- Holds the centre pin of a pH probe's cable socket and insulates it from the metal round it. Leakage must be extremely low, even in damp air.
- Datum: a ledge in the socket. Above it the bore is 7.4 mm and 8 mm deep, below it 6 mm.
- The cable's sleeve needs the top 4.5 mm of the socket.
- Pin, on the axis: 2.52 mm tail going down through this part, 3.5 mm collar resting on top.
- After assembly, the closed space underneath is filled with liquid resin from above, with no air left in it.
- The cable pushes on the pin with up to 20 N.
- -5 to 90 °C.
- 6,000 a year.

PTFE is chosen for its very low leakage and because water doesn't wet it. It creeps, so the press fit alone isn't trusted: the disc sits on the ledge, and the pin's collar rests on top.

It is turned from rod, 3 mm thick, which leaves 5 mm of socket for the cable's sleeve. The outside is 7.46 mm for a 0.06 mm press in the bore, with a 0.2 mm chamfer to start it. The 2.5 mm hole grips the pin's tail by 0.02 mm. A 20 N push on the collar's 4.7 mm² gives about 4 MPa, and only while plugging in.

Two 1 mm holes, 2.4 mm from the axis on opposite sides, serve the resin: it goes in by one until it shows in the other. At that radius they just miss the collar and still open into the 6 mm bore.

CAD program (FreeCAD, mm):

```python
"""Insulator. Held between the socket's ledge, which is at z = -1 here, and the pin's collar. The potting goes in by one small hole until it shows in the other."""

import FreeCAD as App
import Part
from FreeCAD import Vector

SPIGOT_L = 6
RIM_L = 1
SOCKET_D = 7.4
SOCKET_DEPTH = 8
INSULATOR_L, FILL_D, FILL_R = 3, 1, 2.4
TAIL_D = 2.5
PRESS = 0.06
EDGE = 0.2
RIM_TOP = SPIGOT_L + RIM_L
STEP_Z = RIM_TOP - SOCKET_DEPTH
PIN_SEAT = STEP_Z + INSULATOR_L
FILL_HOLES = [(FILL_R, 0), (-FILL_R, 0)]

seat, bore = (SOCKET_D + PRESS) / 2, TAIL_D / 2
points = [(bore, STEP_Z), (seat - EDGE, STEP_Z), (seat, STEP_Z + EDGE), (seat, PIN_SEAT), (bore, PIN_SEAT)]
profile = Part.Face(Part.makePolygon([Vector(x, 0, z) for x, z in points + points[:1]]))
insulator = profile.revolve(Vector(0, 0, 0), Vector(0, 0, 1), 360)
for x, y in FILL_HOLES:
    insulator = insulator.cut(Part.makeCylinder(FILL_D / 2, INSULATOR_L + 2, Vector(x, y, STEP_Z - 1)))

result = insulator
Part.show(result)
```
